- The part closes the top of a valve barrel in a pipette controller, seats the valve's spring, and leads the air to a suction tube on another axis.
- Datum: the barrel's mouth; heights positive upward.
- Barrel: outside 11.6 mm, bore 8.6 mm down to −7, then 6.8 mm. Two opposite lugs, 2.3 mm wide and 0.9 mm high, catch at −8.
- A 6 × 1.5 O-ring lies on the step at −7.
- Spring: 5.5 mm outside, ends at −8, pushes up with 8.8 N.
- Suction tube: 16.2 mm outside, parallel to the barrel, 8 mm from its axis at right angles to the line through the lugs. It ends at +3 and seals on a 16 × 2 O-ring.
- A fixed ceiling at +7.5 has a collar of 22.2 to 22.6 mm bore round the tube's axis, reaching down to +5.
- Must come off by hand for cleaning and hold 10 kPa. 50,000 a year.

With the two axes 8 mm apart, the part becomes a narrow nose below and a wide socket above, joined by a 1.5 mm floor. A passage of about 3.7 mm runs up the nose and opens into the socket.

The nose reaches −8 to seat the spring. It is 6.2 mm thick inside the small O-ring and leaves 1.2 mm for its 1.5 mm cord, a 20% squeeze. A shoulder above traps the ring in 2.2 mm of length. The socket's gland is 19.4 mm across and leaves 1.6 mm for the 2 mm cord, again 20%. The socket is 22 mm outside, fits the collar, and ends 0.3 mm below the ceiling.

Two loops, 6 mm wide and 1.1 mm thick, snap over the lugs and lift off with a fingernail. Their windows are 8.25 mm long, so they click in with 0.25 mm to spare. PP takes that bending many times. It is injection moulded, with side jaws for the windows that stay clear of the O-ring seats.

The part in build123d (millimetres):

```python
"""Socket plug. Z = 0 lies 31 mm below the barrel's mouth, on the suction tube's axis; the barrel's axis is at Y = 8."""

from build123d import *

DRAFT = 1
WALL = 2
SHUT_OFF = 3  # the lean of the windows' sides
LEVER_Z = 89.5
RING_Z = 130
CEILING_Z = RING_Z - WALL
SPIGOT_R = 8.1
PLUG_RING = (6, 1.5)
GLAND_R, GLAND_L = 4.3, 2.2
SOCKET_R, SOCKET_GLAND_R, SOCKET_GLAND_L = 11, 9.7, 2.7
BARREL_Y = 8
VALVE_HIGH = 31
VALVE_WALL = 1.5
BORE_R = 3.3
SEAT = 9
BARREL_TOP_R = GLAND_R + VALVE_WALL
CATCH = 8
CATCH_PLAY = 0.25
LATCH_W = 6
LATCH_T = 1.1
LUG_W = 2.3
WINDOW_L = CATCH + CATCH_PLAY
END_PLAY = 0.3
SPRING_FOOT = SEAT + 3.4
SPRING_L = 10.6
PLUG = SPRING_FOOT + SPRING_L
PLUG_LINE = [(1.9, PLUG), (1.8, VALVE_HIGH + 2)]
ON_BASE = (Align.CENTER, Align.CENTER, Align.MIN)


def outline(points):
    """A polygon; a point's third number rounds that corner."""
    with BuildSketch(mode=Mode.PRIVATE) as section:
        Polygon(*[point[:2] for point in points], align=None)
        for point in points:
            if len(point) == 3:
                fillet(section.vertices().sort_by_distance(point[:2])[0], point[2])
    return section.sketch


def to_axis(line):
    """Closes an outline along its axis."""
    return [(0, line[0][1]), *line, (0, line[-1][1])]


def turned(points, y=0, mode=Mode.ADD):
    """Revolves an outline of (radius, height) about an upright axis."""
    revolve(Plane.XZ.offset(-y) * outline(points), Axis((0, y, 0), (0, 0, 1)), mode=mode)


def latch_windows(radius):
    """The windows of two latches: they leave play past the lugs, and widen on through their yoke, where the plug's floor closes them again."""
    with BuildPart() as windows:
        with BuildSketch(Plane.XY.offset(-WINDOW_L)), PolarLocations(radius - 0.1, 2):
            Rectangle(2 * LATCH_T, LUG_W + 0.2, align=(Align.MIN, Align.CENTER))
        extrude(amount=WINDOW_L + VALVE_WALL, taper=-SHUT_OFF)
    return windows.part


def latches(radius, mouth):
    """A yoke on that mouth, with two springy loops that snap over its lugs and are lifted off with a fingernail."""
    middle = radius + 0.1 + LATCH_T / 2
    with BuildPart() as yoke:
        Box(2 * middle + LATCH_T, LATCH_W, VALVE_WALL, align=ON_BASE)
        with BuildSketch(), PolarLocations(middle, 2):
            Rectangle(LATCH_T, LATCH_W)
        extrude(amount=-WINDOW_L - 2, taper=DRAFT / 2)
    add(mouth * yoke.part)
    add(mouth * latch_windows(radius), mode=Mode.SUBTRACT)


# Seats the valve's spring, and leads from the barrel to the suction tube
top, floor = CEILING_Z - LEVER_Z, VALVE_HIGH + VALVE_WALL
nose, step, flange = PLUG_RING[0] / 2 + 0.1, PLUG + 1 + GLAND_L, BARREL_TOP_R + 2
with BuildPart() as plug:
    latches(BARREL_TOP_R, Pos(0, BARREL_Y, VALVE_HIGH))
    turned(to_axis([(nose - 0.2, PLUG), (nose - 0.05, PLUG + 0.7), (nose + 0.05, step), (GLAND_R - 0.1, step), (GLAND_R, VALVE_HIGH),
                    (flange, VALVE_HIGH), (flange, floor), (BORE_R + 0.4, floor), (BORE_R, floor + 2)]), BARREL_Y)
    turned(to_axis([(SOCKET_R + 0.2, VALVE_HIGH), (SOCKET_R + 0.2, floor), (SOCKET_R, top - END_PLAY)]))
    turned(to_axis([(SPIGOT_R + 0.1, floor), (SPIGOT_R + 0.2, top - SOCKET_GLAND_L),
                    (SOCKET_GLAND_R, top - SOCKET_GLAND_L, 0.4), (SOCKET_GLAND_R, top)]), mode=Mode.SUBTRACT)
    turned(to_axis(PLUG_LINE), BARREL_Y, Mode.SUBTRACT)

result = plug.part
```
